Please design the rotor of a pneumatic half-turn drive. Heights are from mid-chamber, front positive; angles are from the vane.

The chamber is Ø37 x 26. Rubber, 1.5 mm thick, will be moulded on the vane's edges and the hub's ends. A fixed seal rubs on the hub at Ø15. O-rings for a Ø10 shaft sit at ±15. A 608 ball bearing (bore 8) stands from 19 to 26 and a plain bush (bore 8) from -19 to -25.

In front, a collar of bore 8 starts at 26. Its 2 x 2 x 12 key is centred at 34.5, at 0°, with its top 4.8 from the axis. At 180° a Ø4 screw point at 38.5 reaches in to 1.8 from the axis and keeps the collar on. At the rear, the host needs Ø8 out to -33, with a flat 1 deep over the last 7 mm at 180°.

Loads: 7 bar, 2.1 N m, and 130 N sideways at 145. Quantity: 200 a year.

Bending governs. 130 N acts 122 mm beyond the ball bearing: 15.9 N m, 320 MPa, and up to 430 MPa at flat and key seat. I choose 42CrMo4 at about 30 HRC.

Shaft, hub and vane are one piece, which leaves no joint to work loose at the stops. A Ø34 drum is turned with the shaft, and the hub and a 3.5 mm vane are milled from it. The vane is 23 high, which leaves the rubber its 1.5 mm all round. A 6.5 mm radius joins it to the hub. At 7 bar its root sees only about 23 MPa.

The Ø10 journals taper to Ø9.5, and the front one ends in a shoulder at 19 for the bearing. Seats and journals are ground in one holding, the hub is polished for the rubbing seal, and the bare steel gets 5 µm of nickel. Only the ball bearing's seat is masked: nickel would take it from Ø8.005 to 8.015, past k5 and too tight for the bearing. The front end has a flat with a Ø4.2 hole for the screw point, and the key's seat lies opposite.

The part in CadQuery (millimetres):

```python
"""Vane shaft. Double-ended shaft with its vane in one piece; z = 0 is the vane's middle."""

from math import cos, radians, sin
import cadquery as cq

EDGE = 0.5
ACT_H = 40
SHAFT_D, SHAFT_REAR, SHAFT_FRONT = 8, 13, 22  # diameter, and how far each end stands out of the 40 mm housing
SHAFT_R, SHAFT_SEAT_R = (SHAFT_D - 0.02) / 2, (SHAFT_D + 0.005) / 2  # 8 g6 at the ends once plated, 8 k5 in the ball bearing
SHAFT_FLAT, REAR_FLAT_L, FRONT_FLAT_L = 1, 7, 12
KEY = 2
KEY_L = 12
KEY_SUNK = 1.2
KEY_FROM_END = 1.5
DOG_HOLE_D = 4.2
DOG_HOLE_DEPTH = 1.2
PILOT_H = 5
CHAMBER_D, CHAMBER_H = 37, 26
END_WALL = (ACT_H - CHAMBER_H) / 2
JOURNAL_D = 10
JOURNAL_END_D = 9.5
BEARING_W = 7
BEARING_DEPTH = 6
BUSH_L = 6
HUB_D = 15
VANE_T = 3.5
VANE_ROOT_R = 6.5
RUBBER_T = 1.5
VANE_R, VANE_H = CHAMBER_D / 2 - RUBBER_T, CHAMBER_H - 2 * RUBBER_T
ACT_Z = SHAFT_REAR
ACT_MID, ACT_TOP = ACT_Z + ACT_H / 2, ACT_Z + ACT_H
SHAFT_L = ACT_TOP + SHAFT_FRONT
COLLAR_Z = ACT_TOP + 0.5
BEARING_FACE = CHAMBER_H / 2 + BEARING_DEPTH
BEARING_END = BEARING_FACE + BEARING_W
SET_Z = 18


def polar(r, angle):
    return r * cos(radians(angle)), r * sin(radians(angle))


def facing(angle, r, z):
    """The plane at radius r that looks outward, with its x upward."""
    return cq.Plane(origin=(*polar(r, angle), z), xDir=(0, 0, 1), normal=(*polar(1, angle), 0))


BUSH_DEPTH = END_WALL + PILOT_H - BUSH_L
REAR_JOURNAL = CHAMBER_H / 2 + BUSH_DEPTH - 1


def shaft_end(length, journal, seat=()):
    """One end of the vane shaft from its tip to the vane, in heights from the vane's middle; the seal's journal has a lead-in."""
    return [(SHAFT_R - EDGE, length), (SHAFT_R, length - EDGE), *(seat or [(SHAFT_R, journal)]),
            (JOURNAL_END_D / 2, journal), (JOURNAL_D / 2, journal - 0.8), (JOURNAL_D / 2, VANE_H / 2), (VANE_R, VANE_H / 2)]


FRONT_L, REAR_L = SHAFT_L - ACT_MID, ACT_MID
FRONT_END = shaft_end(FRONT_L, BEARING_FACE, [(SHAFT_R, BEARING_END + EDGE), (SHAFT_SEAT_R, BEARING_END), (SHAFT_SEAT_R, BEARING_FACE)])
REAR_END = [(r, -z) for r, z in shaft_end(REAR_L, REAR_JOURNAL)]
KEY_Z, DOG_Z = FRONT_L - KEY_FROM_END - KEY_L / 2, COLLAR_Z + SET_Z - ACT_MID


def vane_prism():
    """Hub and vane as seen along the shaft, with the vane on +x."""
    hub = cq.Workplane("XY").circle(HUB_D / 2).extrude(SHAFT_L, both=True)
    vane = cq.Workplane("XY").center(CHAMBER_D / 4, 0).rect(CHAMBER_D / 2, VANE_T).extrude(SHAFT_L, both=True)
    return hub.union(vane).edges("|Z and (not >X)").fillet(VANE_ROOT_R)


def key_seat():
    """The key's outline, raised from the floor of its seat in the vane shaft."""
    return cq.Workplane(facing(0, SHAFT_D / 2 - KEY_SUNK, KEY_Z)).slot2D(KEY_L, KEY).extrude(KEY)


shaft = (
    cq.Workplane("XZ")
    .polyline([(0, FRONT_L), *FRONT_END, *REAR_END[::-1], (0, -REAR_L)])
    .close()
    .revolve(360, (0, 0, 0), (0, 1, 0))
    .intersect(vane_prism())
)
for end, length in ((FRONT_L, FRONT_FLAT_L), (-REAR_L, REAR_FLAT_L)):
    shaft = shaft.cut(
        cq.Workplane("XY").box(2 * SHAFT_FLAT, SHAFT_D, 2 * length).translate((-SHAFT_D / 2, 0, end))
    )
dog_hole = (
    cq.Workplane(facing(180, SHAFT_D / 2 - SHAFT_FLAT, DOG_Z))
    .circle(DOG_HOLE_D / 2)
    .extrude(-DOG_HOLE_DEPTH)
)
shaft = shaft.cut(dog_hole).cut(key_seat())

result = shaft
```
